Each end of a car-park patrol robot carries a short upright for its sensors, and one design has to serve both ends, 100 pieces a year. Heights count from the upright's foot. It stands against the flat outer face of a frame member, which backs it up to 45 mm and has a 10 mm slot at 22.5 mm for an M8 nut; two corner brackets with M8 screws hold its sides at that height. On top, at 390 mm, one M8 screw on the axis holds either a 45 mm square hinge block or a camera disc. A scanner at 127 mm, a camera bracket at 163 mm and a stop box near 300 mm hang on different faces and need adjustment. Someone may pull with 100 N at 615 mm, on what stands above. Rain reaches it.

More than one face needs fixings that can shift, so the upright is 45 × 45 slotted profile in 6063-T6, sawn to 390 mm. It matches the hinge block's base, and the same piece fits both ends.

A cross bolt at 22.5 mm holds the foot. Its 14 mm access hole opens the slot's mouth, so the head sinks in and bears on the slot's floor, 14 mm down. That leaves 31 mm under the head, which an M8 × 40 screw spans with 9 mm left for the nut.

An outward pull levers on the foot's lower edge with 100 N × 615 mm = 61.5 N·m. On the bolt alone, 22.5 mm above that edge, this would be 2.7 kN; the two side brackets share it and keep the mast from turning. The core is tapped M8 at the top only, 22 mm deep.

The part in build123d (millimetres):

```python
"""Mast."""

from build123d import *

CLEAR = {3: 3.4, 4: 4.5, 5: 5.5, 6: 6.6, 8: 9}
P = 45
H = P / 2
SLOT_W, LIP, SLOT_DEPTH, CORE_D = 10, 4, 14, 6.8
CORE_THREAD = 22
ACCESS_D = 14
FRAME_TOP = 450
UPPER_SLOT = FRAME_TOP - H
MAST_Z0 = FRAME_TOP - P
MAST_Z1 = 795
X, Y, Z = Vector(1, 0, 0), Vector(0, 1, 0), Vector(0, 0, 1)


def profile_section(cells):
    """45 x 45 or 45 x 90 slotted profile, the long side along x."""
    width = cells * P
    cores = [((k - (cells - 1) / 2) * P, 0) for k in range(cells)]
    half = [(SLOT_W / 2, 0), (SLOT_W / 2, -LIP), (11, -LIP), (11, -10), (7, -SLOT_DEPTH)]
    slot = [(-x, y) for x, y in half] + half[::-1]
    mouths = [Location((x, side * H), 90 - 90 * side) for x, _ in cores for side in (1, -1)] + [Location((side * width / 2, 0), -90 * side) for side in (1, -1)]
    with BuildSketch() as section:
        RectangleRounded(width, P, 3)
        with Locations(*mouths):
            Polygon(*slot, align=None, mode=Mode.SUBTRACT)
        with GridLocations(width - 11.5, P - 11.5, 2, 2):
            Rectangle(7.5, 7.5, mode=Mode.SUBTRACT)
        with Locations(*cores):
            Circle(CORE_D / 2, mode=Mode.SUBTRACT)
        if cells == 2:
            right = [(9.5, -20.5), (9.5, -11.5), (14, -7), (14, 7), (9.5, 11.5), (9.5, 20.5)]
            Polygon(*right, *[(-x, y) for x, y in right[::-1]], align=None, mode=Mode.SUBTRACT)
    return section.sketch


def at(point, z=Z, x=None):
    """The place at a point whose z axis, and x axis if it matters, point those ways."""
    z = Vector(z).normalized()
    x = Vector(x) if x is not None else (X if abs(z.X) < 0.9 else Y)
    return Plane(Vector(point), x - z * x.dot(z), z).location


MAST_BOLTS = [(0, UPPER_SLOT - MAST_Z0)]
cells = 1
length = MAST_Z1 - MAST_Z0
tapped_ends = (MAST_Z1 - MAST_Z0,)
bolts = MAST_BOLTS

with BuildPart() as bar:
    extrude(profile_section(cells), length, dir=Z)
    for z in tapped_ends:
        with Locations((0, 0, z)):
            with GridLocations(P, 0, cells, 1):
                Hole(4, CORE_THREAD)
    for x, z in bolts:
        with Locations(at((x, H, z), Y)):
            CounterBoreHole(CLEAR[8] / 2, ACCESS_D / 2, LIP + 1, P)

result = bar.part
```
